We need the floor, and the identical ceiling, of a white test chamber, 20 panels a year. It is a visible lining: four rope-guiding units pass through it and seat on metal behind, so no working load reaches it.

Datum: the panel's centre, on its chamber side.

- It slides in sideways between frame posts 1,360 mm apart in y. Welding may take a few millimetres of that.
- Trim strips stand at x ±608.
- At x ±500, y ±500 a 52 mm steel spacer passes through. A 155 mm disc lies on the chamber side, and a foam ring, 100 outside and 62 inside, presses from behind. Disc and the metal plate behind are 11 mm apart, of which the squeezed foam takes 2.
- A 9 mm back panel stands on it, front face at y 640, and should be held without visible screws.
- Dry room, 15 to 35 °C.

Disc and foam leave 9 mm, a stock thickness of plywood. Plywood is light, stays flat over this size and takes white paint. Its thickness scatters, but the foam takes that up, as the units seat on steel.

The panel is 1,210 x 1,354 mm. That leaves 3 mm to each post for weld error and 3 mm to each trim strip.

The four holes are 60 mm: 4 mm of play round each spacer, so the wood never fixes a unit's place, yet smaller than the foam ring's 62 mm opening, so the ring has wood all round. The discs hide the edges.

A groove 9.6 mm wide and 4 mm deep runs across from y 640 and takes the back panel with glue, without screws. It leaves 5 mm of wood beneath.

A router cuts outline, holes and groove in one clamping, with nothing to tool up for 20 a year.

CAD program (build123d, mm):

```python
"""Deck panel."""

from build123d import *

SPAN = 1000
PANEL_W, PANEL_T, BACK_Y = 1210, 9, 640
DECK_L, DECK_HOLE, HOUSED = 1360, 60, 4
WELD_PLAY = 6  # what lies between two posts is so much shorter than their gap
BACK_GROOVE = (BACK_Y, BACK_Y + PANEL_T + 0.6)
QUADRANTS = [(-1, -1), (1, -1), (1, 1), (-1, 1)]
DOWN = (Align.CENTER, Align.CENTER, Align.MAX)


def square(pitch):
    return [(sx * pitch / 2, sy * pitch / 2) for sx, sy in QUADRANTS]


def hole(d, depth):
    Cylinder(d / 2, depth, align=DOWN, mode=Mode.SUBTRACT)


def block(x0, x1, y0, y1, z0, z1, mode=Mode.ADD):
    with Locations(((x0 + x1) / 2, (y0 + y1) / 2, (z0 + z1) / 2)):
        Box(abs(x1 - x0), abs(y1 - y0), abs(z1 - z0), mode=mode)


with BuildPart() as panel:
    Box(PANEL_W, DECK_L - WELD_PLAY, PANEL_T, align=DOWN)
    block(-PANEL_W, PANEL_W, *BACK_GROOVE, -HOUSED, 0, Mode.SUBTRACT)  # for the back panel
    with Locations(*square(SPAN)):
        hole(DECK_HOLE, PANEL_T)

result = panel.part
```
